A rescue boat's casualty lies on a heated deck. This panel lies between the rubber mat and the 0.5 mm heater film, both bonded to it. Positions in mm: x from the centre line, y from the boat's stern datum.
1. Mat above: x ±215, y 307 to 1,308; its front corners are cut from (±215, 1,225) to (±129, 1,308), bowed out by 6. It must cover the panel's edges.
2. Spread the heater's 200 W and shield it from heels and buckles.
3. Held down by M5 studs at (±195, 350), (±195, 655), (±195, 960) and (±150, 1,245), with nothing standing up under the mat.
4. Bear a 700 N heel, also over two dimples in the plastic deck below, 16.5 wide and 56.5 long.
5. Salt water. 300 a year.

Aluminium spreads heat far better than plastic or stainless steel, and 5052 stands up to salt water; anodising adds to that. At 300 a year a flat outline is laser-cut, with no tool to pay for.

The outline follows the mat, 3 mm inside it all round, so the mat hides and softens the edge. That makes the panel 424 mm wide and 995 mm long.

Thickness is 1 mm. Almost everywhere the deck backs it; the hard case is a heel over a dimple, where I estimate about 110 MPa against a yield of 193 MPa, still to be tested.

Eight plain 5 mm holes take studs pressed in with flush heads, so nothing shows through the mat and no hole is left open above the heater. The studs are stainless steel, which in salt water would make the aluminium round them corrode, so they are pressed in on barrier paste that keeps the water out of the joint.

The part in FreeCAD (millimetres):

```python
"""Deck panel. Lies over the heater, shields it and spreads its warmth"""

import math

import FreeCAD as App
import Part
from FreeCAD import Vector

SIDES = (-1, 1)  # port, starboard
POSTS = [(s * x, y) for x, y in ((195, 350), (195, 655), (195, 960), (150, 1245)) for s in SIDES]  # hollow posts tie deck to bottom, and take the panel's studs
MAT_W, MAT_AFT, MAT_FRONT, MAT_FRONT_W, MAT_CUT, MAT_BOW = 430, 307, 1308, 258, 83, 6  # the cut corners are bowed
PANEL_T = 1
PANEL_INSET = 3
STUD_D = 5


def deck_outline(inset=0.0):
    # circle of the bowed corner, from its chord and bow
    start = Vector(MAT_W / 2, MAT_FRONT - MAT_CUT, 0)
    end = Vector(MAT_FRONT_W / 2, MAT_FRONT, 0)
    chord = end - start
    outward = Vector(chord.y, -chord.x, 0).normalize()
    bow_radius = (chord.Length ** 2 / 4 + MAT_BOW ** 2) / (2 * MAT_BOW)
    centre = (start + end) * 0.5 - outward * (bow_radius - MAT_BOW)

    # the inset sides meet the inset arc
    radius = bow_radius - inset
    x, aft, front = MAT_W / 2 - inset, MAT_AFT + inset, MAT_FRONT - inset
    side_y = centre.y + math.sqrt(radius ** 2 - (x - centre.x) ** 2)
    front_x = centre.x + math.sqrt(radius ** 2 - (front - centre.y) ** 2)
    mid = centre + outward * radius

    corner = Part.Arc(Vector(x, side_y, 0), mid, Vector(front_x, front, 0))
    front_line = Part.LineSegment(Vector(front_x, front, 0), Vector(-front_x, front, 0))
    other_corner = Part.Arc(Vector(-front_x, front, 0), Vector(-mid.x, mid.y, 0), Vector(-x, side_y, 0))
    sides = Part.makePolygon([
        Vector(-x, side_y, 0),
        Vector(-x, aft, 0),
        Vector(x, aft, 0),
        Vector(x, side_y, 0),
    ])
    edges = [corner.toShape(), front_line.toShape(), other_corner.toShape()] + sides.Edges
    return Part.Face(Part.Wire(edges))


panel = deck_outline(PANEL_INSET).extrude(Vector(0, 0, PANEL_T))
upright_edges = [e for e in panel.Edges if e.BoundBox.ZLength > PANEL_T / 2]
panel = panel.makeFillet(4, upright_edges)
holes = [Part.makeCylinder(STUD_D / 2, PANEL_T + 2, Vector(x, y, -1)) for x, y in POSTS]
panel = panel.cut(holes)

result = panel
Part.show(result)
```
